A motor's rear bearing must be held against up to 134 N pushing it rearward. Its outer ring, 28 mm across, stands 0.15 proud of an aluminium boss that has three M2.5 threads on a 35 mm circle, at the top and every 120°. Taking the bearing's rear face as datum, a circlip with lugs turns with the shaft just behind it and sweeps 17.1 across. Screw heads of the encoder start 4.2 behind the datum, and the pocket is 50 across, but two posts on its wall, left and right, leave 41.4 between them. It runs dry, at up to 100 °C. 20,000 are needed a year.

A flat plate does this job, blanked and pierced from 1.5 mm DC01, tumbled and zinc-plated. The bore is 22, so it covers 3 mm of the bearing's outer ring all round and clears the turning circlip by 2.4.

The plate is a 33 mm disc with three ears of 7.5 round the screw holes. A full disc out to the ears would be 42.5 across, too wide to go between the posts, and add nothing to the grip. The screws sit only 3.5 outside the bearing's edge. Since the bearing stands proud, the plate bears on it before it can reach the boss, so it still clamps a bearing that is 0.12 under its nominal width. Each screw carries about 45 N of the thrust. With a 2.1 mm pan head the stack is 3.6 high and stays under the encoder's screws.

CAD program (CadQuery, mm):

```python
"""Bearing retainer."""

from math import cos, radians, sin
import cadquery as cq

THREAD = {2: (0.4, 1.6, 2.4), 2.5: (0.45, 2.05, 2.9), 3: (0.5, 2.5, 3.4), 4: (0.7, 3.3, 4.5)}
RETAINER_T, RETAINER_BORE, RETAINER_D, RETAINER_CIRCLE, RETAINER_EAR_D = 1.5, 22, 33, 35, 7.5


def polar(radius, angle):
    return radius * cos(radians(angle)), radius * sin(radians(angle))


def around(circle, count, start=0):
    return [polar(circle / 2, start + k * 360 / count) for k in range(count)]


RETAINER_HOLES = around(RETAINER_CIRCLE, 3, 90)

retainer = (
    cq.Workplane("XY")
    .circle(RETAINER_D / 2)
    .extrude(RETAINER_T)
    .pushPoints(RETAINER_HOLES)
    .circle(RETAINER_EAR_D / 2)
    .extrude(RETAINER_T)
    .edges("|Z")
    .fillet(2)
)

retainer = (
    retainer.faces(">Z")
    .workplane(origin=(0, 0, 0))
    .hole(RETAINER_BORE)
    .pushPoints(RETAINER_HOLES)
    .hole(THREAD[2.5][2])
)

result = retainer
```
